Two free-running wheels of a small robot share one fixed axle, held in a housing made of two halves that close round it. From the middle outwards on each side, the housing's inner wall is at 17.9 mm and its outer face at 21.7 mm. A loose 5 mm spacer and a 13 mm long wheel hub follow. The hub's bore is 5.25 mm, the spacer's 5.3 mm and the housing's 5.1 mm. Inside its walls the housing can grip a hexagon 6 mm across flats.

An M3 screw in each end keeps the wheel on and is tightened by pupils, so the axle must not turn with it. One wheel may carry 23 N, 39 mm from the middle. Use is indoors, 5,000 a year.

The axle has to resist turning and sliding without being pressed in. Bright 6 mm hexagon bar does both. The middle 35.7 mm stays hexagonal, so the housing holds it against the screwdriver, and its shoulders are shut in between the walls with 0.05 mm at each end.

Outside that, both ends are turned to 5 mm journals. Spacer and hub end 39.7 mm from the middle and the axle at 40.3 mm, so the tightened screw's head stops on the axle and leaves the wheel 0.6 mm of play.

Each end is tapped M3, 8 mm deep, in a hole drilled 10 mm deep. Free-cutting steel suits the turning and the small threads, and nickel plating protects it.

The worst bending is at the shoulder: 23 N x 21.15 mm = 486 N mm over 12.3 mm³, or 40 MPa. That is far below the bar's yield. Ends have 0.3 mm chamfers to lead the hubs on.

CAD program (FreeCAD, mm):

```python
"""Front axle."""

import math

import FreeCAD as App
import Part
from FreeCAD import Vector

M3 = 3
M3_PITCH = 0.5
FRONT_TRACK = 78
AXLE_D, AXLE_AF, AXLE_TAP, AXLE_PLAY = 5, 6, 8, 0.1  # hexagon bar with two journals; its shoulders are shut in between case and cap
SHELL_WALL = 1.6
SHELL_SIDE = 19.5
AXLE_SHOULDER = SHELL_SIDE - SHELL_WALL - AXLE_PLAY / 2
END_PLAY = 0.3
FRONT_BEARING = (-12, 1)
AXLE_L = FRONT_TRACK + 2 * (FRONT_BEARING[1] + END_PLAY)
AXLE_DRILL, AXLE_CHAMFER = AXLE_TAP + 2, 0.3

axle = Part.makeCylinder(AXLE_D / 2, AXLE_L, Vector(0, 0, -AXLE_L / 2))
axle = axle.makeChamfer(AXLE_CHAMFER, [e for e in axle.Edges if isinstance(e.Curve, Part.Circle)])

corner = AXLE_AF / 2 / math.cos(math.radians(30))
points = [
    Vector(corner * math.cos(math.radians(60 * i)), corner * math.sin(math.radians(60 * i)), -AXLE_SHOULDER)
    for i in range(6)
]
hexagon = Part.Face(Part.makePolygon(points + [points[0]]))
axle = axle.fuse(hexagon.extrude(Vector(0, 0, 2 * AXLE_SHOULDER))).removeSplitter()

for end in (1, -1):
    start, inward = Vector(0, 0, end * AXLE_L / 2), Vector(0, 0, -end)
    axle = axle.cut(Part.makeCylinder(M3 / 2, AXLE_TAP, start, inward))
    axle = axle.cut(Part.makeCylinder((M3 - M3_PITCH) / 2, AXLE_DRILL, start, inward))

result = axle
Part.show(result)
```
